The wing of a 66 kg drone is bolted down onto two rails in the fuselage, one each side, and we need 120 rails a year. Each rail runs fore and aft between two plywood frames 5 mm thick, whose outer faces are 577 mm apart, and is bonded into a slot in each; keep the slots under 17 mm wide and 6 mm high. Measured from the rear frame's outer face, M8 screws come down from the wing's mounts at 136.5 and 372.5 mm and reach 12 mm below the rail's top. The mounts' feet are 16 mm wide. A 3 g pull-up lifts with up to 1,000 N, 40 mm ahead of the front screw, which that leverage loads with about 5.4 kN. A 4 mm plywood web is bonded along the rail's outer side and carries the bending between the frames.

The web takes the bending, so the rail's own work is to hold two threads and spread their pull into the glue. I cut it in profile by laser from 15.88 mm 7075 plate, which matches the mounts' feet, and tap it through the edge.

Between the screws it is only 5 mm deep, which also suits the frame slots. At the screws it deepens to 14 mm at the rear and 19 mm at the front, where the pull is larger, so the full 12 mm of screw finds thread. Each deep part has a 28 mm flat and 30 mm ramps, so the depth changes gradually along the bond. The rail weighs about 185 g; at 19 mm deep throughout it would be about 490 g.

CAD program (FreeCAD, mm):

```python
"""Wing rail. Its top edge on X, with Y up and the rear frame's outer face at x = -413.5; deepest where the wing's mounts are bolted."""

import FreeCAD as App
import Part
from FreeCAD import Vector

FRAMES = {"Rear wing frame": (-411, 5), "Front wing frame": (161, 5)}
RAIL_W = 15.88
RAIL_H = 5
RAIL_DEPTHS = {"Main": 19, "Rear": 14}
RAIL_RAMP = 30
WING_LE = 107
WING_Z = 626
INCIDENCE = 3.6
TUBES = {"Main": (-107, 19.5), "Rear": (-352, 14)}  # x, z
MOUNT_REACH = {"Main": -40, "Rear": -32}

WING_AT = App.Placement(Vector(WING_LE, 0, WING_Z), App.Rotation(Vector(0, 1, 0), -INCIDENCE))


def tube_centre(name):
    x, z = TUBES[name]
    return WING_AT.multVec(Vector(x, 0, z))


RAIL = (FRAMES["Rear wing frame"][0] - FRAMES["Rear wing frame"][1] / 2, FRAMES["Front wing frame"][0] + FRAMES["Front wing frame"][1] / 2)
WING_BOLT_X = {name: round(tube_centre(name).x) + reach for name, reach in MOUNT_REACH.items()}

rear, front = RAIL
bosses = [
    (WING_BOLT_X[name] + u, -depth)
    for name in ("Rear", "Main")
    for u, depth in ((-14 - RAIL_RAMP, RAIL_H), (-14, RAIL_DEPTHS[name]), (14, RAIL_DEPTHS[name]), (14 + RAIL_RAMP, RAIL_H))
]
corners = [(rear, 0), (rear, -RAIL_H), *bosses, (front, -RAIL_H), (front, 0), (rear, 0)]
face = Part.Face(Part.makePolygon([Vector(x, y, -RAIL_W / 2) for x, y in corners]))
rail = face.extrude(Vector(0, 0, RAIL_W))

bores = [
    Part.makeCylinder(8 / 2, RAIL_DEPTHS[name], Vector(x, -RAIL_DEPTHS[name], 0), Vector(0, 1, 0))
    for name, x in WING_BOLT_X.items()
]

result = rail.cut(bores)
Part.show(result)
```
